A robot's right upper arm carries the customer's colour on its outer side. We want that as a cover which a technician swaps on site.

Take x from the shoulder axis toward the elbow, y forward and z outward from the arm's middle. Cross ribs in the arm form a flat seat that starts at x = 70, z = 25.5 and falls 2° toward the elbow, ending at x = 270. At its rims the recess is about 55 mm wide at the upper end, 65 mm at x = 130 and 29 mm at the lower end. It is open at the upper end, where the shoulder cap turns 0.5 mm away. Its flanks open outward by 0.7 mm for each mm of height.

The arm's rounded surface crests at z = 39 at the top, 40 at x = 100 and 26 at x = 260, and the cover should continue it. Pilot holes for 2.9 x 13 tapping screws lie 40 mm along the seat at y = 20 and -15, and 186 mm along at y = -8.

It sees only handling. We order 20 a year, in changing colours.

Changing colours at 20 a year rule out a mould, so the cover is a PETG filament print, and a new colour is a new spool.

The outer face follows the arm's own surface and the underside is flat, so the cover lies flat on the ribs. That makes it up to about 16 mm thick. Two perimeters and 10 % infill keep it light, which is enough for a part that only gets handled.

The flanks follow the recess with a 0.3 mm gap. Because they open outward, the cover drops straight in and is guided to within 0.3 mm of its middle; the screws hold it there. Three screw heads sit in 6.4 mm wells with 4 mm of plastic under them, so nothing stands proud.

It prints upright on its flat upper end, 200 mm tall. The layers then run round the crown and leave it smooth, where printing on the seat would leave steps.

The model, in CadQuery:

```python
"""Right arm panel."""

import math
import cadquery as cq

BOTH = (1, -1)

SHELL_SCREW_LENGTH = 13
SHELL_SCREW_HEAD_D = 5.5
SHELL_SCREW_CLEAR = 3.3
SHELL_GRIP = 4
ROLL_X = 70
ELBOW_X = 296
UPPER_ROWS = [(x, back, front, -z, z, n) for x, back, front, z, n in (
    (ROLL_X, -39, 42, 39, 2.6), (100, -45, 43, 40, 2.6), (130, -50, 42, 39, 2.7), (160, -50, 38, 37, 2.7), (200, -46, 30, 33, 2.7),
    (230, -41, 23, 29, 2.8), (260, -36, 21, 26, 3), (277, -31, 22, 24, 3.2), (ELBOW_X - 2, -23, 23, 22, 3.5))]
PANEL_EDGES = ([(ROLL_X - 2, 31), (100, 32), (130, 31), (160, 27), (200, 19), (235, 11), (270, 9)],
               [(270, -23), (235, -27), (200, -31), (160, -33), (130, -31), (100, -26), (ROLL_X - 2, -24)])
PANEL_RIMS, PANEL_BEVEL = (6, 9), 0.7  # height of each edge above the seat, and the slope below it
PANEL_TILT = math.radians(2)
PANEL_SEAT = cq.Plane(
    origin=(ROLL_X, 0, 25.5),
    xDir=(math.cos(PANEL_TILT), 0, -math.sin(PANEL_TILT)),
    normal=(math.sin(PANEL_TILT), 0, math.cos(PANEL_TILT)),
)
PANEL_SITES = [(40, 20), (40, -15), (186, -8)]


def polar(radius, angle):
    return radius * math.cos(math.radians(angle)), radius * math.sin(math.radians(angle))


def section(x, y0, y1, z0, z1, fullness):
    """A closed curve across x, between an ellipse and a rectangle."""
    points = []
    for k in range(20):
        c, s = polar(1, 225 + 18 * k)
        r = (abs(c) ** fullness + abs(s) ** fullness) ** (-1 / fullness)
        points.append(cq.Vector(x, (y0 + y1 + (y1 - y0) * r * c) / 2, (z0 + z1 + (z1 - z0) * r * s) / 2))
    return cq.Wire.assembleEdges([cq.Edge.makeSpline(points, periodic=True, parameters=list(range(21)))])


def even(rows):
    """Rows at even steps, on curves that pass through the given ones and never overshoot them."""
    steps = [math.hypot(b[0] - a[0], max(abs(v - u) for u, v in zip(a[1:5], b[1:5]))) for a, b in zip(rows, rows[1:])]
    rates = [[(v - u) / h for u, v in zip(a, b)] for a, b, h in zip(rows, rows[1:], steps)]
    slopes = [rates[0], *([2 * p * q / (p + q) if p * q > 0 else 0 for p, q in zip(a, b)] for a, b in zip(rates, rates[1:])), rates[-1]]
    count = max(round(sum(steps) / 16), 8)
    for i in range(count):
        s, k = i * sum(steps) / (count - 1), 0
        while k < len(steps) - 1 and s > steps[k]:
            s, k = s - steps[k], k + 1
        t, h = s / steps[k], steps[k]
        yield [(1 + 2 * t) * (1 - t) ** 2 * a + t * (1 - t) ** 2 * h * p + t * t * (3 - 2 * t) * b + t * t * (t - 1) * h * q
               for a, b, p, q in zip(rows[k], rows[k + 1], slopes[k], slopes[k + 1])]


def skin(rows):
    """A smooth solid lofted through rows."""
    return cq.Workplane(obj=cq.Solid.makeLoft([section(*row) for row in even(rows)]))


def panel_zone():
    """All that lies outside the panel's seat, between its two bevelled edges."""
    wires = []
    for height in (0, 20):
        front, back = [[(x - ROLL_X, y + s * PANEL_BEVEL * (height - rim)) for x, y in edge]
                       for s, edge, rim in zip(BOTH, PANEL_EDGES, PANEL_RIMS)]
        wires.append(
            cq.Workplane(PANEL_SEAT)
            .workplane(offset=height)
            .spline(front)
            .lineTo(*back[0])
            .spline(back)
            .close()
            .val()
        )
    return cq.Workplane(obj=cq.Solid.makeLoft(wires, True))


def screw_holes():
    """Counterbore and clearance hole under each screw's head."""
    sites = cq.Workplane(PANEL_SEAT).workplane(offset=SHELL_GRIP).pushPoints(PANEL_SITES)
    heads = sites.circle((SHELL_SCREW_HEAD_D + 0.9) / 2).extrude(60)
    return heads.pushPoints(PANEL_SITES).circle(SHELL_SCREW_CLEAR / 2).extrude(-SHELL_SCREW_LENGTH)


def make_right_arm_panel():
    return skin(UPPER_ROWS).intersect(panel_zone()).cut(screw_holes())


result = make_right_arm_panel()
```
